This piece is the fold-away handle of a plug-in optical module, and by swinging forward through 100 degrees it must also work the latch. It turns in notches 0.9 mm wide that open downward, on a cross axis 0.2 above the body's underside. The nose between its sides is 12.35 wide, and 14.0 over all is the limit. Shut, it leans 5 degrees rearward, with a finger grip centred 9.4 from the axis, and snaps behind nubs that overlap it by 0.15 a side, 5 to 6 above the axis; open, it rests on ears up to 2.3 ahead of the axis. A latch toe, 5.8 wide about the middle, lies 0.4 below the axis. It must stay still for the first 20 degrees, then be pushed down 0.51. The pull is 12.5 N, and 200,000 are needed a year.

One bent wire can be handle, hinge and cam together, so only the grip's PA6 sleeve has to be joined to it, by moulding it on. The notches and the 14.0 limit settle on 0.8 mm: 13.2 between the arms' centres gives 14.0 outside and 12.4 inside. 301 stainless spring wire lets the arms spring out 0.15 over the nubs.

The two ends meet near the middle, 0.4 apart, and are cranked 0.52 off the axis. Shut, the cranks stand 20 degrees above level, so the first 20 degrees of swing don't reach the toe. Open, they are 10 degrees short of bottom, have pushed the toe down 0.51, and give its load little lever to close the handle.

Every bend has the same 1.1 radius, so the wire former needs one tool, and straights lie between the bends.

Pressed down on the ears, the wire sees 71 MPa per newton at the grip, so it bends for good near 21 N. The width leaves no room for thicker wire.

The model, in FreeCAD:

```python
"""Bail."""

import FreeCAD as App
import Part
from FreeCAD import Vector
from math import cos, radians, sin, tan

WIRE = 0.8
WIRE_R = 1.1
BAIL_W = 13.2
BAIL_ARM = 9.4
CRANK, CRANK_TURN, CRANK_END, CRANK_RUN, WIRE_GAP = 0.52, 75, 1, 1, 0.4  # the wire's two ends are the cranks
CRANK_X, CRANK_Z = -CRANK * sin(radians(CRANK_TURN)), CRANK * cos(radians(CRANK_TURN))
BAIL_HALF = [(CRANK_X, WIRE_GAP / 2, CRANK_Z), (CRANK_X, CRANK_END, CRANK_Z), (0, CRANK_END + CRANK_RUN, 0),
             (0, BAIL_W / 2, 0), (0, BAIL_W / 2, BAIL_ARM)]
BAIL_PATH = BAIL_HALF + [(x, -y, z) for x, y, z in reversed(BAIL_HALF)]  # corners of the wire, about its pivot

points = [Vector(*p) for p in BAIL_PATH]
edges = []
start = points[0]
for before, corner, after in zip(points, points[1:], points[2:]):
    u = (before - corner).normalize()
    v = (after - corner).normalize()
    half = u.getAngle(v) / 2
    bend_start = corner + u * (WIRE_R / tan(half))
    bend_end = corner + v * (WIRE_R / tan(half))
    bend_mid = corner + (u + v).normalize() * (WIRE_R / sin(half) - WIRE_R)
    edges.append(Part.LineSegment(start, bend_start).toShape())
    edges.append(Part.Arc(bend_start, bend_mid, bend_end).toShape())
    start = bend_end
edges.append(Part.LineSegment(start, points[-1]).toShape())
path = Part.Wire(edges)

profile = Part.Wire([Part.makeCircle(WIRE / 2, points[0], Vector(0, 1, 0))])
bail = path.makePipeShell([profile], True, False, 1)

result = bail
Part.show(result)
```
